- Joins a model engine's exhaust stub to its manifold tube. The owner must be able to pull it off.
- Datum: the front face, which rests against a silicone gasket's lip.
- The stub, 16 mm outside, enters by 6.5 mm. It carries the gasket's sleeve, with two ribs of 20.2 mm free diameter at depths of 2.5 and 5.5 mm. The gasket is 15.5 mm inside when free, and its ribs want 20-25 % squeeze.
- The aluminium manifold tube, 15.875 mm outside with 1 mm wall, begins at 6.8 mm depth on the same axis.
- The owner hooks on joint springs of 1 mm wire.
- A 50 g knock on the exhaust gives 39 N at an arm of about 90 mm.
- About 200 °C. 4,000 a year.

The tube is permanent and the gasket is not, so the part is a welded sleeve at one end and a push-on socket at the other. I turn it from 6061-T6, which welds to the aluminium tube, and polish it.

The ribs sit in a 19.6 mm recess. Room round the stub is 1.8 mm for 2.35 mm of rubber, a squeeze of 23 %. In front of the recess a 19.2 mm lip holds the ribs back, and the mouth opens to 20.7 mm to lead them in.

Behind, a 16.1 mm bore takes 3.2 mm of the tube. The outside falls from 21.5 to 17.5 mm there, so the edge at the weld is 0.7 mm, near the tube's own wall. That section sees 39 N x 90 mm / 149 mm³ = 24 MPa, well below the roughly 115 MPa that 6061 keeps beside a weld when cold.

A 27 mm flange has three 1.1 mm holes for the springs.

CAD program (CadQuery, mm):

```python
"""Engine socket."""

import cadquery as cq

SOCKET_DEPTH = 6.8
TUBE_SEAT = 16.1
SOCKET_BORE = [(20.7, 0), (19.2, 1), (19.2, SOCKET_DEPTH)]
SOCKET_RECESS = (19.6, 1.5, 6.5)  # the gasket's two ribs seal here, behind a lip
FLANGE_D, SPRING_HOLES = 27, (11.8, 1.1)  # for joint springs that the buyer adds
ENGINE_SOCKET = [(FLANGE_D, 0), (FLANGE_D, 1.5), (21.5, 1.5), (21.5, 8.5), (17.5, 10)]
SHOULDER_RADIUS = 2


def turned(rows):
    """All that lies between the rows and the Z axis."""
    points = [(0, rows[0][1])] + [(d / 2, z) for d, z in rows] + [(0, rows[-1][1])]
    return cq.Workplane("XZ").polyline(points).close().revolve(360, (0, 0, 0), (0, 1, 0))


def rod(d, z0, z1):
    return cq.Workplane("XY", origin=(0, 0, z0)).circle(d / 2).extrude(z1 - z0)


spring_holes = (
    cq.Workplane("XY")
    .polarArray(SPRING_HOLES[0], 0, 360, 3)
    .circle(SPRING_HOLES[1] / 2)
    .extrude(ENGINE_SOCKET[-1][1])
)

socket = (
    turned(ENGINE_SOCKET)
    .edges(cq.selectors.NearestToPointSelector((0, 0, ENGINE_SOCKET[3][1])))
    .fillet(SHOULDER_RADIUS)
    .cut(rod(TUBE_SEAT, 0, ENGINE_SOCKET[-1][1]))
    .cut(turned(SOCKET_BORE))
    .cut(rod(*SOCKET_RECESS))
    .cut(spring_holes)
)

result = socket
```
